- Joins a hand lever to the nose of an eccentric sleeve, so that the user can swing a worm out of mesh. It also carries a fixed scale ring.
- Nose: 21.97 mm across and 14.5 mm long. Datum: the 38 mm flange behind it.
- Lever: 5 mm pin, M5 at its root, standing radially 3.75 mm from the datum. Its tip is 46 mm from the nose's axis, and its dog enters a hole in the nose.
- Scale ring: 30 mm bore, 6 mm wide, back face 7.5 mm from the datum.
- A turning dial starts 13.9 mm from the datum.
- Hand force on the lever up to 50 N.
- Coolant, and often handled.
- 1,500 a year.

One turned piece does both jobs: a 36 mm ring for the lever and a 29.97 mm spigot for the scale.

The ring is 7.5 mm wide, which centres the lever's hole in it. Its wall is (36 - 22)/2 = 7 mm, so the M5 lever has 1.4 diameters of thread to resist bending. The lever's dog goes through into the nose and keys the two together. An M4 set screw opposite takes out the play.

The spigot is 6 mm long to match the scale ring, and the shoulder squares the ring up. The collar ends 13.5 mm from the flange, 0.4 mm short of the dial.

Free-cutting steel suits the two tapped holes, and plating keeps off rust. The bore and spigot are masked, so plating does not spoil their fits.

The part in FreeCAD (millimetres):

```python
"""Collar."""

import FreeCAD as App
import Part
from FreeCAD import Vector

EDGE = 0.5
PLAY = 0.03
NOSE_D = 22
COLLAR_D = 36
COLLAR_AT = 82.5
VERNIER_AT = 90
VERNIER_W = 6
VERNIER_BORE = 30
LEVER_AT = (COLLAR_AT + VERNIER_AT) / 2
LEVER_D = 5


def rims(shape, *places):
    """The round edges at these (diameter, height) places."""
    return [e for e in shape.Edges if isinstance(e.Curve, Part.Circle)
            and any(abs(2 * e.Curve.Radius - d) + abs(e.Curve.Center.z - z) < 0.001 for d, z in places)]


width = VERNIER_AT - COLLAR_AT
collar = Part.makeCylinder(COLLAR_D / 2, width)
collar = collar.fuse(Part.makeCylinder((VERNIER_BORE - PLAY) / 2, VERNIER_W, Vector(0, 0, width)))
collar = collar.cut(Part.makeCylinder(NOSE_D / 2, width + VERNIER_W)).removeSplitter()
collar = collar.makeChamfer(
    EDGE, rims(collar, (COLLAR_D, 0), (NOSE_D, 0), (VERNIER_BORE - PLAY, width + VERNIER_W)))

centre = Vector(0, 0, LEVER_AT - COLLAR_AT)
collar = collar.cut(Part.makeCylinder(LEVER_D / 2, COLLAR_D, centre, Vector(1, 0, 0)))
collar = collar.cut(Part.makeCylinder(4 / 2, COLLAR_D, centre, Vector(-1, 0, 0)))  # set screw

result = collar
Part.show(result)
```
